A truck on a floor track pulls the moving end of its cable chain along. We need the bracket between them.

The truck offers a vertical steel skirt. Its lower edge is 440 above the floor, and the deck above it starts at 648. The chain's end lug is level, its top face 380 above the floor, 188 wide across the chain and centred 130 in front of the skirt. It has two clearance holes for M10 screws, 80 and 180 in front of the skirt, put in from below through 8 mm of lug.

Expect about 300 N along the track in either direction when the truck speeds up, and 200 N downward from the hanging run. Three brackets a year, indoors.

The lug lies below the skirt's edge and in front of it, so the bracket is an angle: one leg up the skirt, one leg out over the chain. One strip of S235, cut by laser and folded once, makes it without a weld in the corner.

The upright leg reaches from 380 to 580, which gives 140 mm of overlap on the skirt to weld and stays below the deck. The level leg is 230 long and covers the lug's full width, its underside at 380.

Thickness is 12 mm, so that the M10 screws find enough thread in the plate itself and no nuts are needed on top. Strength follows easily: 200 N at 130 mm is 26 N m, 9 MPa across the 120 mm width. The inside radius is 18 mm, one and a half times the thickness, so the fold doesn't crack.

CAD program (build123d, mm):

```python
"""Chain driver. x runs across the track from its middle, with the skirt's face at -420; y is the height above the floor, and z runs along the track from the truck's middle."""

import math
from build123d import *

Y = Vector(0, 1, 0)
Z = Vector(0, 0, 1)
LOW = (Align.CENTER, Align.CENTER, Align.MIN)


def grid(xs, ys):
    return [(x, y) for x in xs for y in ys]


def both(size, middle=0):
    return (middle - size, middle + size)


CHAIN_Y = -550
CHAIN_HIGH = 90
CHAIN_UPPER = 335
CHAIN_BOLTS = grid([-50], both(50))
SKIRT_Y = 400
SKIRT_T = 20
CHAIN_MOVING = -180  # the chain's end, along the track from the truck's middle
DRIVER_FOLD = dict(path=[(CHAIN_Y - 100, CHAIN_UPPER + CHAIN_HIGH / 2), (-SKIRT_Y - SKIRT_T, CHAIN_UPPER + CHAIN_HIGH / 2), (-SKIRT_Y - SKIRT_T, 580)], t=12, r=18, z=(CHAIN_MOVING - 110, CHAIN_MOVING + 10))


def facing(point, way):
    """A place whose z points along way."""
    return Plane(Vector(point), z_dir=way).location


def fold_corners(fold):
    """For each bend of a folded sheet: its signed angle, the radius on the face that the path gives, and the set-back."""
    path = [Vector(*p) for p in fold["path"]]
    corners = []
    for a, b, c in zip(path, path[1:], path[2:]):
        angle = math.atan2((b - a).cross(c - b).Z, (b - a).dot(c - b))
        radius = fold["r"] + fold["t"] * (angle > 0)
        corners.append((angle, radius, radius * math.tan(abs(angle) / 2)))
    return corners


def folded(fold):
    """The section of a folded sheet, at its first z: the path is one face, and the metal lies to its left."""
    path, t = [Vector(*p, fold["z"][0]) for p in fold["path"]], fold["t"]
    ways = [(b - a).normalized() for a, b in zip(path, path[1:])]
    backs = [0, *[c[2] for c in fold_corners(fold)], 0]
    edges, ends = [], []
    for side in (0, t):
        runs = [(a + w * p + Z.cross(w) * side, b - w * q + Z.cross(w) * side) for a, b, w, p, q in zip(path, path[1:], ways, backs, backs[1:])]
        edges += [Edge.make_line(a, b) for a, b in runs]
        edges += [Edge.make_tangent_arc(a[1], w, b[0]) for a, b, w in zip(runs, runs[1:], ways)]
        ends.append((runs[0][0], runs[-1][1]))
    return Face(Wire.combine(edges + [Edge.make_line(a, b) for a, b in zip(*ends)])[0])


def fold_up(fold):
    extrude(folded(fold), fold["z"][1] - fold["z"][0], dir=Z)


def bore(points, d, way, deep):
    """Holes from the points along way."""
    if points:
        with Locations(*[facing(p, way) for p in points]):
            Cylinder(d / 2, deep, align=LOW, mode=Mode.SUBTRACT)


with BuildPart() as p:
    fold_up(DRIVER_FOLD)
    bore([(CHAIN_Y + y, CHAIN_UPPER + CHAIN_HIGH / 2, CHAIN_MOVING + x) for x, y in CHAIN_BOLTS], 10, Y, DRIVER_FOLD["t"])

result = p.part
```
